A horizontal steel box tube carries the lifting columns of a concrete screed. Both ends are open and would fill with grout and wash water.

- Tube: 60 × 120 mm outside, 4 mm wall, outer corner radius 8 mm, cut square.
- The closure is permanent and watertight, and must survive a pressure washer and knocks from shovels.
- It carries no working load.
- It may not stand out beyond the tube's 60 × 120 outline.
- The tube has a threaded opening in its top wall, which lets hot air out during fabrication.
- 400 a year.

With no load to carry, the weld decides the shape. The cap is a 56 × 116 mm plate, 2 mm smaller than the tube on every side. It covers half the wall's thickness, and the remaining 2 mm step holds a weld bead all round within the tube's outline.

Its corner radius is 6 mm, the tube's 8 mm less the same step, so the ledge keeps its width round the corners.

I use 4 mm S235. It matches the tube's wall, so both sides of the joint heat alike, and it will not dent under a shovel. Laser cutting gives the finished blank.

There is no vent hole, because the opening in the tube's top already lets air out and a hole here would admit grout.

The model, in CadQuery:

```python
"""Column beam cap."""

import cadquery as cq

PLATE_T = 4
COLUMN_BEAM = (60, 120)

result = (
    cq.Workplane("XY")
    .rect(COLUMN_BEAM[0] - 4, COLUMN_BEAM[1] - 4)
    .extrude(PLATE_T)
    .edges("|Z")
    .fillet(6)
)
```
